We need the fixed axle for a humanoid robot's overhung joints: both hip pitches, both hip yaws and the waist. Fifty a year.

Measure from the face of the 6 mm plate that carries it. The plate has a 24 mm centre hole and six M4 threads on a 48 mm circle. Two 7905 angular-contact bearings (25 x 42 x 9) sit with their inner rings at 7 to 16 mm and 23 to 32 mm; a spacer fills the gap between them. An M25 x 1 ring nut, 6 mm thick, clamps the stack from 32 mm on.

The drum that turns round the axle leaves a well of 63 mm diameter up to 6 mm above the plate. A leg's cables go through the middle, plugs first, and need 20 mm clear. The worst bending moment is 90 N m, at the hip.

The cable passage and the bearing bore settle the tube: 20 mm inside, 25 mm outside. At the first bearing's shoulder its section modulus is 906 mm³, so 90 N m gives 99 MPa. 7075-T6 yields at about 500 MPa, which leaves room for falls at a third of steel's weight.

The shaft is turned, with journal, thread and bore in one chucking so that they run true. A 60 mm flange, 5 mm thick, spreads the moment over the six screws. Their heads are countersunk, so the drum passes 1 mm above them. From the flange a short cone runs from 38 down to the 30 mm shoulder and leads the bending into the flange without a sharp step. The full moment also passes the inside corner at 7 mm, where the journal meets the shoulder, and the 99 MPa leaves out the notch that a sharp corner would make there. So the corner has a radius of 0.25 mm, held within 0.05: no more than 0.3 mm, so that the bearing still seats. The worst moment peaks there at 3 to 3.6 times the 99 MPa, which is 300 to 360 MPa and still below yield. A 2 mm spigot centres the shaft in its plate. The thread starts at 31 mm, 1 mm inside the last bearing, so the nut always reaches the ring. Both ends of the bore are chamfered where cables pass.

CAD program (build123d, mm):

```python
"""Hollow shaft."""

import math
from collections import namedtuple
from build123d import *

def polar(radius, angle):
    return radius * math.cos(math.radians(angle)), radius * math.sin(math.radians(angle))


def bolt_circle(d, count, start=0):
    return [polar(d / 2, start + k * 360 / count) for k in range(count)]


def grid(us, vs):
    return [(u, v) for u in us for v in vs]


def both(size):
    return -size, size


PLATE = 6
LEAD_IN = 0.5
PILOT_PLAY = 0.04  # comes off every spigot
CLEAR = {2: 2.4, 2.5: 2.9, 3: 3.4, 4: 4.5, 5: 5.5}
SUNK_HEAD = 2.24  # ISO 10642: head over thread
Servo = namedtuple("Servo", "name width length thick nose horn boss circle screw mounts idler amps")  # amps: at rated torque
LARGE = Servo("Large", 33.5, 58.5, 46, 14, 28, 10, 22, 2.5, grid(both(13.5), (16, 40)), False, 2.3)
HORN_HEIGHT = 4
Stage = namedtuple("Stage", "module pinion wheel face hub shift")  # shift: of the pinion's profile, in modules; the wheel's is the opposite
LEG_STAGE = Stage(1.5, 19, 53, 9, 4, 0.7)
Bearing = namedtuple("Bearing", "name bore outside width shoulder")
DRUM_BEARING = Bearing("7905", 25, 42, 9, 31)
INSIDE = LARGE.thick / 2
OUTSIDE = INSIDE + PLATE
TOOTH_FACE = INSIDE + HORN_HEIGHT + LEG_STAGE.hub + LEG_STAGE.face  # the outer face of every pinion and of its wheel
FLANGE_D, FLANGE_CIRCLE = 58, 48
FLANGE = bolt_circle(FLANGE_CIRCLE, 6)
DRUM = 21
DRUM_SEATS = (-4, 12)
DRUM_END = TOOTH_FACE + DRUM
SHAFT_FLANGE, SHAFT_BLEND, SHAFT_COLLAR, SHAFT_PILOT, CABLE_BORE, SHAFT_THREAD = 5, 38, 30, 24, 20, 25
SHAFT_FILLET = 0.25  # within 0.05, so that the bearing's corner of 0.3 clears it
NUT = 6
X, Y, Z = Vector(1, 0, 0), Vector(0, 1, 0), Vector(0, 0, 1)


def at(point, z=Z, x=None):
    """A place with its z axis along z. Plates across x take (y, z) as their own (x, y)."""
    return Plane(point, x_dir=x or (Y if abs(Vector(z).X) > 0.9 else X), z_dir=z).location


def outline(corners, radius=3):
    with BuildSketch(mode=Mode.PRIVATE) as sketch:
        turning = sum(a[0] * b[1] - a[1] * b[0] for a, b in zip(corners, [*corners[1:], corners[0]]))
        Polygon(*(corners if turning > 0 else corners[::-1]), align=None)
        if radius:
            fillet(sketch.vertices(), radius)
    return sketch.sketch


def turned(corners, mode=Mode.ADD):
    """Revolves (diameter, z) corners about z; a third number chamfers that corner."""
    points, spots = [], [Vector(c[0] / 2, c[1]) for c in corners]
    for k, (corner, spot) in enumerate(zip(corners, spots)):
        beside = (spots[k - 1], spots[(k + 1) % len(spots)])
        points += [spot + (other - spot).normalized() * corner[2] for other in beside] if len(corner) > 2 else [spot]
    revolve(Plane.XZ * outline([(p.X, p.Y) for p in points], 0), Axis.Z, mode=mode)


def countersunk(spots, size, z, out=Z):
    with Locations(*[at((*spot, z), out) for spot in spots]):
        CounterSinkHole(CLEAR[size] / 2, SUNK_HEAD * size / 2, counter_sink_angle=90)


SHAFT_SHOULDER = TOOTH_FACE - OUTSIDE + DRUM_SEATS[0]
SHAFT_END = DRUM_END - OUTSIDE + NUT

pilot = SHAFT_PILOT - PILOT_PLAY
with BuildPart() as shaft:
    turned([(CABLE_BORE, -2, 1), (pilot, -2, LEAD_IN), (pilot, 0), (FLANGE_D + 2, 0), (FLANGE_D + 2, SHAFT_FLANGE), (SHAFT_BLEND, SHAFT_FLANGE),
            (SHAFT_COLLAR, SHAFT_SHOULDER - LEAD_IN), (SHAFT_COLLAR, SHAFT_SHOULDER), (DRUM_BEARING.bore, SHAFT_SHOULDER),
            (SHAFT_THREAD, SHAFT_END, 0.7), (CABLE_BORE, SHAFT_END, 1)])
    fillet(shaft.edges().sort_by_distance((0, DRUM_BEARING.bore / 2, SHAFT_SHOULDER))[0], SHAFT_FILLET)  # where the journal meets the shoulder
    countersunk(FLANGE, 4, SHAFT_FLANGE)

result = shaft.part
```
